Two side pieces join a toy robot's body to its battery cart and carry the cart's axle. Positions are (back, up) in mm from the axle's centre.

- Axle: 2.5 mm diameter, free to turn; up to 14 N on one side.
- Robot's back plate: a tab 8 high and 2.5 thick, centred at (-66.75, 18.2). The joint must be rigid.
- Cart floor: 2.5 thick, top face 7.8 up, from -42 to 7. It has slots 8.1 × 2.6 centred at 0 and -32.
- End plate: a tab 8 high and 2.5 thick, centred at (2.7, 14.9).
- Between back plate and floor, keep the space below 10 up open, so that a finger reaches a plug.
- Pressing in cells pushes the robot's foot up with as much as 11.8 N, 97 mm ahead of the axle. One side can get nearly all of it.
- Glued by pupils. 40,000 a year.

This piece has to reach forward over the plug and down past the floor, so I draw it as one flat outline and laser cut it from 2.5 mm plywood.

The arm is 7.6 mm deep and runs 14.4 mm above the axle, clear of the finger space. At its root, 42 mm ahead of the axle, the foot's push makes up to 11.8 × 55 = 650 N mm, or about 27 MPa, which needs a test. A 2.5 mm radius eases the corner there. Around the back plate's tab the arm swells to 11 × 11.6 mm, which leaves 1.75 mm of wood above and below the 8.1 mm slot.

One 8 mm tab enters the floor's front slot. At the rear an 8 mm lug passes right through the floor and ends in a round eye with a 2.7 mm hole and 2.65 mm of wood around it. The top edge has a shallow dip, 3.2 mm deep.

The part in build123d (millimetres):

```python
"""Cart side. Sketched in v (back) and w (up), with the axle's centre at (94, 9.2)."""

from build123d import *

PLY = 2.5
TAB = 8
GLUE_GAP = 0.1  # a slot is this much larger than its tab, both ways
CORNER = 1
ROD_D = 2.5
RUN_HOLE = ROD_D + 0.2  # the axle turns in the bare, waxed wood, and presses on it with up to 2.2 MPa
LEAD_IN = 0.3
BODY_BACK = 26
CART_FRONT, CART_REAR = 52, 101
FLOOR_TOP, CART_TOP = 17, 31.2
CART_MIDDLE = (FLOOR_TOP + CART_TOP) / 2
DIP_V, DIP_L, DIP_DEPTH, DIP_BLEND = 78.5, 25, 3.2, 8
ARM_BOTTOM, ARM_R = 23.6, 2.5
HITCH_V, HITCH_W = BODY_BACK + PLY / 2, (ARM_BOTTOM + CART_TOP) / 2
KNOB_L, KNOB_H, KNOB_R = 11, 11.6, 3.5
END_V = 96.7
FLOOR_TAB_V = 62
AXLE_V, AXLE_W = 94, 9.2
STANDING = (Align.CENTER, Align.MIN)


def near(sketch, *points):
    """The corners of a sketch that lie nearest to the points."""
    return [sketch.vertices().sort_by_distance((x, y, 0))[0] for x, y in points]


dip_ends = [(DIP_V + way * DIP_L / 2, CART_TOP) for way in (1, -1)]
with BuildPart() as side:
    with BuildSketch() as outline:
        with BuildLine():
            Polyline(dip_ends[1], (HITCH_V, CART_TOP), (HITCH_V, ARM_BOTTOM), (CART_FRONT, ARM_BOTTOM), (CART_FRONT, FLOOR_TOP), (CART_REAR, FLOOR_TOP), (CART_REAR, CART_TOP), dip_ends[0])
            ThreePointArc(dip_ends[0], (DIP_V, CART_TOP - DIP_DEPTH), dip_ends[1])
        make_face()
        with Locations((HITCH_V, HITCH_W)):
            RectangleRounded(KNOB_L, KNOB_H, KNOB_R)
        fillet(near(outline, *dip_ends), DIP_BLEND)
        fillet(near(outline, (CART_FRONT, ARM_BOTTOM), (HITCH_V + KNOB_L / 2, CART_TOP), (HITCH_V + KNOB_L / 2, ARM_BOTTOM)), ARM_R)
        fillet(near(outline, (CART_REAR, CART_TOP)), CORNER)
        with Locations((FLOOR_TAB_V, FLOOR_TOP)):
            RectangleRounded(TAB, 2 * PLY, LEAD_IN)
        with Locations((AXLE_V, AXLE_W)):  # the axle lug passes through the floor
            Rectangle(TAB, FLOOR_TOP - AXLE_W, align=STANDING)
            Circle(TAB / 2)
            Circle(RUN_HOLE / 2, mode=Mode.SUBTRACT)
        with Locations((HITCH_V, HITCH_W), (END_V, CART_MIDDLE)):
            Rectangle(PLY + GLUE_GAP, TAB + GLUE_GAP, mode=Mode.SUBTRACT)
    extrude(amount=PLY)

result = side.part
```
